Four microplates are kept warm under this lid, which a hand opens to 96 degrees with 15 N at most and which then withstands 50 N pushed backward on its front edge. In mm from the plan's centre at bench level (y back), it shuts over a deck 343 x 302 at z 105, cut back to y -135.5 by a front panel 214 wide that leans 15 degrees, and turns on 8.5 mm journals at x ±90.5, y 134, z 121.5, with 2.6 mm left between friction washers that brake it with about 1.9 N m; a ledge of radius 17 surrounds that axis, with a channel 13 wide and down to z 109 at each journal, and the housing's rear wall stands at y 151. Inside it carries a 70 °C plate, 275 x 216 x 2, from z 165.5, screwed at (±126, ±95), with 11.5 of heater and foam above, and two buffers, 3 high with 5.8 stems, that rest on the deck at (±156.5, -97.5); the top may reach z 205, and 2,000 are made a year.

Hinge lugs, screw bosses and buffer posts all belong to this cover, so it is injection moulded in one piece with 3 mm walls. PC-ABS keeps its stiffness better than ABS near a 70 °C plate.

The heater's stack ends at z 179, so the crown is at 185. The walls lean 15 degrees at the foot and more above, which frees the mould. Bosses, posts and lugs also point along its pull. Only the pin bores and a hole for the heater's wires are drilled.

At the front, a recess 218 mm wide leaves a lip for the fingers, 280 mm from the hinge. With about 1.4 N m of weight, opening takes (1.9 + 1.4) / 0.28 = 12 N, to be tested.

Open, two heels in line with the lugs lean on the rear wall 26 mm below the axis. A 50 N push then loads each lug with 50 x 280 / 26 / 2 + 25 = 294 N. Beside its 8.7 mm bore the lug keeps at least 2 x 6.15 x 2.6 = 32 mm², so its mean stress is 9 MPa at most.

CAD program (CadQuery, mm):

```python
"""Lid."""

import cadquery as cq
from math import acos, cos, degrees, radians, sin, tan

WALL, DRAFT = 3, 2
DECK = 105
CORNER_X, CORNER_Y, CORNER_R = 111.5, 91, 60  # centres and radius of the deck's corners
LEAN = 15  # of the panel and of the lid's walls
PANEL_Y = -135.5
HINGE_Y, HINGE_Z, LEDGE_R, OPEN = 134, 121.5, 17, 96
LUG_X, LUG_T, LUG_R = 90.5, 2.6, 10.5
HEEL = 28  # a fin behind each lug stops the open lid: 50 N at the lip pull a lug with 290 N
FRICTION_T = 3
SQUEEZE = 0.5
PIN_BORE = 8.7
PIN_JOURNAL = LUG_T + 2 * (FRICTION_T - SQUEEZE)
SLOT_Z = 109
LID_RIM, LID_CREASE, LID_TOP = 106, 163, 185
CROWN = [(138, LEAN, 100), (LID_CREASE, 27, 12), (LID_TOP, 35, 22)]  # height, lean up to it, blend there
RELIEF_Y, RELIEF_H = -133.5, 2  # the rim's step at the front
GRIP_W, LIP_Z, LIP_Y = 218, 127, -151
BOX_Y, BOX_Z = 110, 130  # wall that hides the hinge; the wires' hole is drilled through it, near its root
WIRE_HOLE, WIRE_Z = 12, 168
TIE_POST = (-5, 122)
POSTS = [(x, -97.5) for x in (-156.5, 156.5)]
POST_D = 9
POST_BORE = 5.6
BUFFER_H = 3
LID_PLATE, LID_PLATE_Z = (275, 216, 2), 165.5
LID_SCREWS = [(x, y) for y in (-95, 95) for x in (-126, 126)]


def slope(angle):
    return tan(radians(angle))


def outline(r):
    """The plan of the housing, with corners of radius r."""
    return cq.Sketch().rect(2 * (CORNER_X + r), 2 * (CORNER_Y + r)).vertices().fillet(r)


def block(w, d, r, z0, z1, angle=0.6):
    """A rounded block, w x d at z0, that narrows toward z1 by its draft."""
    plan = cq.Sketch().rect(w, d)
    if r:
        plan = plan.vertices().fillet(r)
    part = cq.Workplane("XY").placeSketch(plan).extrude(abs(z1 - z0), taper=angle)
    if z1 < z0:
        part = part.rotate((0, 0, 0), (0, 1, 0), 180)
    return part.translate((0, 0, z0))


def boss(d, z0, z1, angle=0.6):
    """A round boss, d across at z0, that widens toward z1 by its draft; a negative angle gives a core pin."""
    height = abs(z1 - z0)
    cone = cq.Solid.makeCone(
        d / 2,
        d / 2 + height * slope(angle),
        height,
        cq.Vector(0, 0, z0),
        cq.Vector(0, 0, 1 if z1 > z0 else -1),
    )
    return cq.Workplane(obj=cone)


def dome(inset):
    """The lid's leaning walls and crown as a solid; the ledge's ends follow it too."""
    leans = [lean for _, lean, _ in CROWN] + [90]
    levels = [DECK - 5] + [
        z - inset * sin(radians((a + b) / 2)) / cos(radians((a - b) / 2))
        for (z, a, _), b in zip(CROWN, leans[1:])
    ]
    part = (
        cq.Workplane("XY", origin=(0, 0, levels[0]))
        .placeSketch(outline(CORNER_R + (DECK - levels[0]) * slope(LEAN) - inset / cos(radians(LEAN))))
        .extrude(levels[1] - levels[0], taper=leans[0])
    )
    for k in range(1, len(CROWN)):
        part = part.faces(">Z").extrude(levels[k + 1] - levels[k], taper=leans[k])
    for z, (_, _, blend) in zip(levels[1:], CROWN):
        ring = cq.selectors.BoxSelector((-500, -500, z - 0.1), (500, 500, z + 0.1))
        part = part.edges(ring).fillet(blend - inset)
    return part


def grip(grow, z0, z1):
    """The recess in the lid's front, widest at z0."""
    back = PANEL_Y + grow + (z1 > z0) * (z1 - z0) * slope(0.6)
    return block(GRIP_W + 2 * grow, 40, 0, z0, z1).translate((0, back - 20, 0))


def around_hinge(r, angle):
    """A point (y, z) at radius r from the hinge's axis."""
    return HINGE_Y + r * cos(radians(angle)), HINGE_Z + r * sin(radians(angle))


def lid_cutaway():
    """What the lid leaves free: the ledge, the rim's relief, and the flat with which its heels lie on the housing's back."""
    r, front = LEDGE_R + 0.4, DRAFT + OPEN
    reach = (CORNER_Y + CORNER_R - HINGE_Y) * cos(radians(DRAFT)) + (DECK - HINGE_Z) * sin(radians(DRAFT))
    heel_y, heel_z = around_hinge(r, front - degrees(acos(reach / r)))
    toe_y = heel_y + (HEEL + 5) * cos(radians(front - 90))
    toe_z = heel_z + (HEEL + 5) * sin(radians(front - 90))
    return (
        cq.Workplane("YZ", origin=(-200, 0, 0))
        .moveTo(heel_y, heel_z)
        .threePointArc((HINGE_Y, HINGE_Z + r), (HINGE_Y - r, HINGE_Z))
        .lineTo(HINGE_Y - r - 0.5, LID_RIM)
        .lineTo(RELIEF_Y, LID_RIM)
        .lineTo(RELIEF_Y - RELIEF_H, LID_RIM + RELIEF_H)
        .lineTo(-200, LID_RIM + RELIEF_H)
        .lineTo(-200, DECK - 30)
        .lineTo(200, DECK - 30)
        .lineTo(200, toe_z)
        .lineTo(toe_y, toe_z)
        .close()
        .extrude(400)
    )


def lid_room():
    return dome(WALL).cut(grip(WALL + 0.6, LID_TOP, DECK - 10))


def hinge_box():
    """The wall behind the lid plate and the two lugs that carry the lid."""
    rear, front = (around_hinge(LUG_R, a) for a in (-2, -140))
    widening = 2 * (LID_TOP - HINGE_Z) * slope(0.55)
    lug = (
        cq.Workplane("YZ", origin=(-LUG_T, 0, 0))
        .moveTo(*rear)
        .threePointArc((HINGE_Y, HINGE_Z - LUG_R), front)
        .lineTo(BOX_Y + 1, BOX_Z)
        .lineTo(BOX_Y + 1, LID_TOP)
        .lineTo(rear[0] + 1, LID_TOP)
        .close()
        .extrude(2 * LUG_T)
        .intersect(block(LUG_T + widening, 80, 0, LID_TOP, SLOT_Z, 0.55).translate((0, HINGE_Y, 0)))
    )
    wall = block(2 * LUG_X + LUG_T + widening, 2.4, 0, LID_TOP, BOX_Z, 0.55).translate((0, BOX_Y + 1, 0))
    return wall.union(lug.translate((-LUG_X, 0, 0))).union(lug.translate((LUG_X, 0, 0)))


def heel():
    """Stands on the lid's back, in line with a lug."""
    above = (
        cq.Workplane(cq.Plane((0, HEEL, HINGE_Z + LEDGE_R + 8), (1, 0, 0), (0, 1, 2)))
        .rect(100, 200)
        .extrude(50)
    )
    return block(WALL + 0.4, 2 * HEEL, 0, HINGE_Z + LEDGE_R, LID_CREASE).cut(above)


def wire_way():
    """Where the hole for the heater's wires is drilled, from inside the lid."""
    return cq.Plane((0, BOX_Y + 1, WIRE_Z), (1, 0, 0), (0, cos(radians(LEAN)), sin(radians(LEAN))))


def lid_as_moulded():
    post_z, plate_top = DECK + BUFFER_H, LID_PLATE_Z + LID_PLATE[2]

    inside = hinge_box()
    for x, y in LID_SCREWS:
        inside = inside.union(boss(6.5, plate_top, LID_TOP).translate((x, y, 0)))
    inside = inside.union(block(3, 5, 1, LID_TOP, BOX_Z + 14).translate((*TIE_POST, 0)))
    for x, y in POSTS:
        inside = inside.union(boss(POST_D, post_z, LID_TOP).translate((x, y, 0)))
        # rib to the wall
        inside = inside.union(block(16, 2.8, 0, LID_CREASE, post_z + 1).translate((x * 1.05, y, 0)))
    inside = inside.intersect(dome(WALL / 2))
    for x, y in POSTS:
        inside = inside.cut(boss(POST_BORE, post_z, LID_TOP, -0.6).translate((x, y, 0)))
    for x, y in LID_SCREWS:
        inside = inside.cut(boss(2.4, plate_top, plate_top + 12, -0.6).translate((x, y, 0)))

    # the hood that the fingers lift
    hood = block(GRIP_W + 2 * WALL + 7, 30, 0, DECK, LIP_Z + WALL, 8).translate((0, LIP_Y + 15, 0))
    return (
        dome(0)
        .cut(grip(0, LID_TOP, LIP_Z + WALL))
        .union(hood)
        .union(heel().translate((-LUG_X, HINGE_Y, 0)))
        .union(heel().translate((LUG_X, HINGE_Y, 0)))
        .cut(grip(0, DECK - 10, LIP_Z))
        .cut(lid_room())
        .cut(lid_cutaway())
        .union(inside)
    )


lid = lid_as_moulded().cut(
    cq.Workplane(wire_way()).workplane(offset=-3).circle(WIRE_HOLE / 2).extrude(6)
)
for x in (-LUG_X, LUG_X):
    lid = lid.cut(
        cq.Workplane("YZ", origin=(x - PIN_JOURNAL / 2, HINGE_Y, HINGE_Z))
        .circle(PIN_BORE / 2)
        .extrude(PIN_JOURNAL)
    )

result = lid
```
